A mower's front caster swivels about this vertical pin, which is fast in a nylon fork and turns in two plain bushes in the chassis. Taking the underside of the fork's crown as zero, the fork's hole runs up to 10.5 mm and narrows to 7.87 mm in its middle; the bushes, of 8 mm bore, fill 10.5 to 20.5 and 49.5 to 59.5, and the upper one ends in a flange on which the caster can hang; the wheel's tread passes about 5 mm below zero at 6 mm from the axis. The wheel trails by 20 mm and pushes up with as much as 100 N, rain and grit reach the pin, and the yearly need is 60,000.

The load is modest: 100 N × 20 mm = 2,000 N mm, which gives 40 MPa in an 8 mm pin and about 50 N on each bush. Stainless 304 takes that in the wet, and it heads cold.

The shank is 7.96 mm. It presses into the narrow middle of the fork's hole by 0.09 mm and turns in the 8 mm bushes, so one diameter serves both. A 12 mm head, 2 mm thick, lies under the crown, clear of the tread, and carries the fork when the mower is lifted.

At 59.7 mm a groove of 7 mm diameter is rolled for an E-clip, which hangs on the upper flange with 0.2 mm of end play. It lies beyond the upper bush, so bending doesn't reach it. The end is chamfered to start into fork and bushes.

CAD program (OpenSCAD, mm):

```openscad
// Caster stem.

$fn = 96;

RIM_Z = 140;
STEM_D = 8;
FORK_CROWN = 81;
GROOVE_D = 7;
E_CLIP = 0.9;  // DIN 6799: thickness, for a groove of 7

// A pin that rises from a head under z = 0, with the groove of a DIN 6799 clip at that length.
module headed_pin(d, head, length, groove, clip) {
    r = 0.6;
    rotate_extrude()
        polygon(concat(
            [[0, -2]],
            [for (a = [-90 : 3.75 : 0]) [head / 2 - r + r * cos(a), -2 + r + r * sin(a)]],
            [
                [head / 2, 0],
                [d / 2, 0],
                [d / 2, length],
                [groove / 2, length],
                [groove / 2, length + clip + 0.05],
                [d / 2, length + clip + 0.05],
                [d / 2, length + 2.3],
                [d / 2 - 0.5, length + 2.8],
                [0, length + 2.8]
            ]
        ));
}

headed_pin(STEM_D - 0.04, 12, RIM_Z + 1.2 - FORK_CROWN - 0.5, GROOVE_D, E_CLIP);
```
